When a battery is pushed into its bay, it must meet a fixed plug. Hold that plug upright on a flat tray, with its axis 22 mm above the tray and on the centre line. The plug's body is 20 × 9 mm; its flange, 40 × 14 mm, faces the battery and has M3 threads 16 mm either side of the axis. The tray offers two M4 threads, 23 mm either side and 13.5 mm ahead of the flange's seat, and the battery stops 5.5 mm behind that seat. Allow for a 100 N push at the plug, thousands of times, in a dry housing. The yearly number is 1,500.

A bent angle is the least that joins an upright face to a flat one: 5052 sheet, 2 mm thick, laser-cut and bent once with a 2 mm inner radius, which this alloy takes without cracking.

The push bends the upright leg at its root: 100 N × 22 mm = 2.2 N m. Over the full 64 mm width that is about 52 MPa, low enough for many cycles. The width also brings the two M4 threads under the foot.

The foot points forward, away from the battery. There it leaves the bay free, and the push presses its front edge onto the tray instead of lifting it. It is 20 mm long.

The upright is 33 mm high, with a 20.6 × 9.6 mm window, 0.3 mm clear round the plug, and two 3.4 mm holes for its screws. The flange covers the window and takes the push on the sheet.

The part in build123d (millimetres):

```python
"""Plug bracket. z = 0 is the tray's top; the flange's seat lies at y = 16, and the battery comes from +y. TRAY_TOP and BATTERY_Z (the plug's axis) are heights over the ground."""

from build123d import *

SIDES = (-1, 1)
CLEAR = {3: 3.4, 4: 4.5, 5: 5.5, 6: 6.6, 8: 9}  # clearance holes
TRAY_TOP = 111
BRACKET_W, BRACKET_T, BRACKET_FOOT, BRACKET_H, BRACKET_Y = 64, 2, 20, 33, 16
BRACKET_SCREW_X, BRACKET_SCREW_Y, BRACKET_CORNER, PLUG_WINDOW = 23, 2.5, 3, (20.6, 9.6)
PLUG_SCREW_X = 16
BATTERY_Z = 133


def disc(d, z=0, at=((0, 0),)):
    """Circles at height z."""
    with BuildSketch(Plane.XY.offset(z)) as sketch:
        with Locations(*at):
            Circle(d / 2)
    return sketch.sketch


def both_sides(*points):
    return [(side * x, y) for x, y in points for side in SIDES]


BRACKET_SCREWS = both_sides((BRACKET_SCREW_X, BRACKET_SCREW_Y))

t, front, level = BRACKET_T, BRACKET_Y - BRACKET_FOOT, BATTERY_Z - TRAY_TOP
with BuildPart() as bracket:
    with BuildSketch(Plane.YZ) as angle:
        Polygon((front, 0), (BRACKET_Y, 0), (BRACKET_Y, BRACKET_H), (BRACKET_Y - t, BRACKET_H), (BRACKET_Y - t, t), (front, t), align=None)
        for corner, radius in (((BRACKET_Y, 0), 2 * t), ((BRACKET_Y - t, t), t)):
            fillet(angle.vertices().sort_by_distance(corner)[0], radius)
    extrude(amount=BRACKET_W / 2, both=True)
    fillet(bracket.edges().filter_by(Axis.Z).group_by(Axis.Y)[0] + bracket.edges().filter_by(Axis.Y).group_by(Axis.Z)[-1], BRACKET_CORNER)
    extrude(disc(CLEAR[4], 0, BRACKET_SCREWS), t, mode=Mode.SUBTRACT)
    with BuildSketch(Plane.XZ.offset(-BRACKET_Y)), Locations((0, level)):
        RectangleRounded(*PLUG_WINDOW, 1)
        with GridLocations(2 * PLUG_SCREW_X, 0, 2, 1):
            Circle(CLEAR[3] / 2)
    extrude(amount=t, mode=Mode.SUBTRACT)

result = bracket.part
```
